Oil mist must stay out of a belt drive on the side of a robot's forearm. The drive sits under a cast cover on a flat machined face, and we need the seal between them.

Dimensions are from the wrist's bending axis. The cover's rim is a round nose of radius 51 mm about that axis; its sides run back to 43 mm above and below at 264 mm behind, with the rear corners rounded to 26 mm. The cover's wall is 3.5 mm thick. Three M4 screws hold it, one 257 mm behind on the centre line and two 66 mm behind, 42 mm above and below. On the face inside the nose lies a reducer flange of 45 mm radius, which the seal must not overlap.

The cover comes off for belt changes. 120 a year.

Mist without pressure needs only a flat gasket. It is cut from 1 mm NBR sheet, which resists oil and can be squeezed to 0.8 mm by three small screws. Cutting by laser needs no die.

The outside follows the cover's rim. The band is 5 mm wide, so it backs the whole 3.5 mm wall and still allows for a little shift. It can't be much wider: at the nose its inner edge has a radius of 46 mm, only 1 mm outside the reducer's flange.

The screws sit about 7 mm in from the edge, past the inner edge of a plain 5 mm band. Each 4.5 mm hole therefore gets a round land 13.5 mm across, trimmed to the outline. The screws then also hold the gasket in place while the cover is fitted.

The part in CadQuery (millimetres):

```python
"""J5 gasket."""

import cadquery as cq

FORK_R = 52
BELTS = {1: 190, -1: 315}  # centre distances on the J5 side and the J6 side
GASKET_T = 1
COVER_SCREWS = {1: [(-257, 0), (-66, 42), (-66, -42)], -1: [(-382, 0), (-220, 39), (-220, -39), (-66, 42), (-66, -42)]}


def cover_outline(side, inset=0):
    """A side cover seen along J5, about that axis."""
    rear, half = -BELTS[side] - 74, 43 if side > 0 else 42
    return (
        cq.Sketch()
        .segment((0, FORK_R - 1 - inset), (rear + inset, half - inset))
        .segment((rear + inset, inset - half))
        .segment((0, inset + 1 - FORK_R))
        .arc((0, inset + 1 - FORK_R), (FORK_R - 1 - inset, 0), (0, FORK_R - 1 - inset))
        .assemble()
        .vertices("<X")
        .fillet(26 - inset)
        .reset()
        .vertices(">X")
        .fillet(40 - inset)
        .reset()
    )


def gasket(outline, opening, holes, d, rim=4.5):
    eyes = cq.Workplane("XY").pushPoints(holes).circle(d / 2 + rim).extrude(GASKET_T)
    bores = cq.Workplane("XY").pushPoints(holes).circle(d / 2).extrude(GASKET_T)
    return (
        cq.Workplane("XY")
        .placeSketch(outline)
        .extrude(GASKET_T)
        .cut(cq.Workplane("XY").placeSketch(opening).extrude(GASKET_T))
        .union(eyes)
        .cut(bores)
    )


def make_j5_gasket():
    return gasket(cover_outline(1), cover_outline(1, 5), COVER_SCREWS[1], 4.5)


result = make_j5_gasket()
```
